Pressing this lever closes a toggle press for cable lugs. It turns on the ram pin, our datum, and carries a knee pin 18 mm behind it; both pins are 11.95 mm and pass 35 kN before friction, or 50 kN in proof. The pinned end works in a 17 mm slot, between two links 8.6 mm apart and in a ram fork 8.7 mm wide, whose floor lies 12.5 mm ahead of the datum. Closed, the line of the pins stands 2° off the ram's axis and the lever rests on a 7 mm stud, 86.5 mm behind the datum and 15 mm above the axis. It opens 75° and must stop there against the fork's floor. A palm pushes with up to 800 N about 400 mm behind the datum, and the lever may reach back 500 mm. It works outdoors; 3,000 are made a year.

The lever needs a deep, light arm and a thin, hard end, so it is drop forged in 42CrMo4, milled at the tongue and hardened to 46 HRC. The eyes are honed afterwards to 12 mm.

The arm is an I section, 14 mm wide with a 5 mm web, flaring into a domed paddle for the palm. The tongue is 8.4 mm thick, which leaves 0.1 mm to each link and 0.15 mm to each side of the fork. Bearing at 35 kN is 35,000/(12 × 8.4) = 347 MPa.

The tongue's back is a flat 12.5 mm from the ram pin, cut at 15° so that it lies on the fork's floor at 75°. Its edges are chamfered to clear the fork's corners. A second milled flat meets the stud.

Two places need testing: the neck, where I estimate a peak of 860 MPa at 800 N, and the 6 mm web between the eyes, which may yield locally in proof.

CAD program (FreeCAD, mm):

```python
"""Handle, drawn closed.

The origin is the toggle's main pin, on which the links turn, 68 mm behind the ram pin.
X runs forward along the ram's axis; the brief's "above" is -Y.
"""

import FreeCAD as App
import Part
from FreeCAD import Vector
from math import asin, copysign, cos, degrees, radians, sin, tan

DRAFT, EDGE, ROOT_R, WEB_HALF, WEB_DRAFT = 5, 2, 3, 2.5, 35
FADE_R, FAR = 400, 400  # the sweep into a paddle; a cut that runs right out
PIN_D = 12
LINK_LENGTH, ARM_LENGTH = 50, 18  # main pin to knee, knee to ram pin
SHUT_ANGLE, SWING = 2, 75  # the handle stops short of straight
TONGUE_T = 8.4


def toggle(angle):
    """The link's angle and the ram pin's place when the handle stands angle off straight."""
    lift = asin(ARM_LENGTH * sin(radians(angle)) / LINK_LENGTH)
    return degrees(lift), LINK_LENGTH * cos(lift) + ARM_LENGTH * cos(radians(angle))


LINK_ANGLE, RAM_X = toggle(SHUT_ANGLE)
KNEE = (LINK_LENGTH * cos(radians(LINK_ANGLE)), -LINK_LENGTH * sin(radians(LINK_ANGLE)))
HEAD_HALF = 14
JAW_X = 97
STOP_Y = -15
LEVER_HALF = 7
LEVER = [(-362, -39.5, 2.6), (-272, -65, 60), (20, -42, 40), (35, -19.3, 10), (50.5, -19.3, 20), (RAM_X + 13.5, -11, 11),
         (RAM_X + 13.5, 13.8, 11), (40, 13.8, 14), (6, -11, 12), (-267, -42.5, 40), (-361, -32.5, 2.6)]
LEVER_WEB = [(-335, -38, 5), (-336, -51, 5), (-270, -60, 40), (10, -37.5, 9), (8, -17.5, 9), (-267, -47, 40)]
LEVER_FADE = (-265, -335)
LEVER_PADDLE = [(-250, -62, -58.5, 4), (-268, -63.6, -57, 7), (-286, -62.4, -53.5, 10), (-306, -58.4, -48, 12.5), (-327, -53, -41.5, 13.5),
                (-348, -46.5, -35, 13), (-366, -40.5, -30.5, 11), (-378, -36, -28, 8), (-385, -32.8, -27.3, 4.8), (-388, -30.6, -27.8, 1.4)]
TONGUE_CORNER, TONGUE_R = (6.5, -18), 6  # the tongue runs between the links
STOP_FACE = (-40, 8)  # the flat that lands on the stud
TONGUE_EYE, TONGUE_LOW, NECK_X, NECK_R = 12, 12.3, 31.5, 12  # the tongue's milled outline
FORK_DEEP, BACK_CHAMFER, BACK_CHAMFER_L = 12.5, 0.4, 36  # wide open, the tongue's back lies flat on the floor of the ram's fork
TONGUE_BACK = [(x, ((x - RAM_X) * cos(radians(SWING)) - FORK_DEEP) / sin(radians(SWING))) for x in (LINK_LENGTH, RAM_X + TONGUE_EYE)]
TONGUE = [(-FAR, -FAR, 0), (NECK_X, -FAR, 0), (NECK_X, TONGUE_BACK[0][1], NECK_R), (*TONGUE_BACK[0], NECK_R), (*TONGUE_BACK[1], TONGUE_EYE),
          (RAM_X + TONGUE_EYE, TONGUE_LOW, TONGUE_EYE), (-FAR, TONGUE_LOW, 0)]


def outline(rows, z=0, inset=0):
    """A polygon with round corners, counterclockwise; inset moves its round-cornered sides inwards."""
    points = [Vector(x, y, z) for x, y, r in rows]
    corners = []
    for i, (x, y, r) in enumerate(rows):
        point = points[i]
        if not r:
            corners.append([point])
            continue
        before = Vector(0, 0, 1).cross((point - points[i - 1]).normalize())
        after = Vector(0, 0, 1).cross((points[(i + 1) % len(points)] - point).normalize())
        radius = copysign(r, before.cross(after).z)  # negative in a hollow corner
        middle = before + after
        centre = point + middle * (radius / (1 + before.dot(after)))
        middle.normalize()
        corners.append([centre - normal * (radius - inset) for normal in (before, middle, after)])
    edges = []
    for i, corner in enumerate(corners):
        edges.append(Part.LineSegment(corners[i - 1][-1], corner[0]).toShape())
        if len(corner) == 3:
            edges.append(Part.Arc(*corner).toShape())
    return Part.Wire(edges)


def prism(rows, low, high):
    """A straight-sided block from low to high."""
    return Part.Face(outline(rows, low)).extrude(Vector(0, 0, high - low))


def pad(rows, height, draft=DRAFT, edge=EDGE, fade=None):
    """A drafted, round-edged pad on the parting; over the span fade it sinks to the web."""
    tall = height + bool(fade)
    part = Part.makeLoft([outline(rows), outline(rows, tall, tall * tan(radians(draft)))], True, True)
    if fade:
        low = WEB_HALF + 0.5
        side = prism([(-FAR, 0, 0), (FAR, 0, 0), (FAR, height, 0), (fade[0], height, FADE_R), (fade[1], low, FADE_R), (-FAR, low, 0)], -FAR, FAR)
        part = part.common(side.rotated(Vector(), Vector(1, 0, 0), 90))
    top = [f for f in part.Faces if f.BoundBox.ZMin > 1]  # the walls all reach down to the parting
    top_edges = [e for f in top for e in f.Edges]
    rim = [e for e in top_edges if sum(e.isSame(other) for other in top_edges) == 1]
    return part.makeFillet(edge, rim)


def dent(rows, top, floor, edge=ROOT_R):
    """The die's boss that sinks a recess from top to floor."""
    boss = pad(rows, top + 0.3 - floor, WEB_DRAFT, edge)
    return boss.mirror(Vector(), Vector(0, 0, 1)).translated(Vector(0, 0, top + 0.3))


def bezier(points):
    curve = Part.BezierCurve()
    curve.setPoles(points)
    return curve.toShape()


def paddle(rows):
    """The outer flange, flared into a leaf that is domed for the palm."""
    sections = []
    for x, outer, inner, half in rows:
        thick = inner - outer
        lean = copysign(half * tan(radians(DRAFT)), thick)
        rim = inner - lean - 0.25 * thick
        sections.append(Part.Wire([
            bezier([Vector(x, outer, 0), Vector(x, outer + 0.8 * lean, 0.8 * half),
                    Vector(x, outer + lean + 0.15 * thick, half), Vector(x, rim, half)]),
            bezier([Vector(x, rim, half), Vector(x, inner - lean, half),
                    Vector(x, inner - lean, half), Vector(x, inner, 0)]),
            Part.LineSegment(Vector(x, inner, 0), Vector(x, outer, 0)).toShape(),
        ]))
    return Part.makeLoft(sections, True, False, False, 8)


def handle_forging():
    half = pad(LEVER, LEVER_HALF, fade=LEVER_FADE)
    half = half.cut(dent(LEVER_WEB, LEVER_HALF, WEB_HALF))
    half = half.fuse(paddle(LEVER_PADDLE)).removeSplitter()
    return half.fuse(half.mirror(Vector(), Vector(0, 0, 1))).removeSplitter()


x, y = TONGUE_CORNER
handle = handle_forging().common(prism(TONGUE, -HEAD_HALF, HEAD_HALF))

# tongue
for low in (TONGUE_T / 2, -TONGUE_T / 2 - LEVER_HALF):
    handle = handle.cut(prism([(x, y, TONGUE_R), (JAW_X, y, 0), (JAW_X, FAR, 0), (x, FAR, 0)], low, low + LEVER_HALF))

# stop face and eyes
handle = handle.cut(prism([(STOP_FACE[0], STOP_Y, 0), (STOP_FACE[1], STOP_Y, TONGUE_R), (STOP_FACE[1], 0, 0), (STOP_FACE[0], 0, 0)],
                          -HEAD_HALF, HEAD_HALF))
for eye in (KNEE, (RAM_X, 0)):
    handle = handle.cut(Part.makeCylinder(PIN_D / 2, 2 * HEAD_HALF, Vector(*eye, -HEAD_HALF)))

# the back's edges clear the fork's corners
back = (Vector(*TONGUE_BACK[0], 0) - Vector(*TONGUE_BACK[1], 0)).normalize()
up = Vector(0, 0, BACK_CHAMFER)
across = back.cross(up)
for z in (TONGUE_T / 2, -TONGUE_T / 2):
    corner = Vector(*TONGUE_BACK[1], z)
    diamond = Part.makePolygon([corner + up, corner + across, corner - up, corner - across, corner + up])
    handle = handle.cut(Part.Face(diamond).extrude(back * BACK_CHAMFER_L))

result = handle
Part.show(result)
```
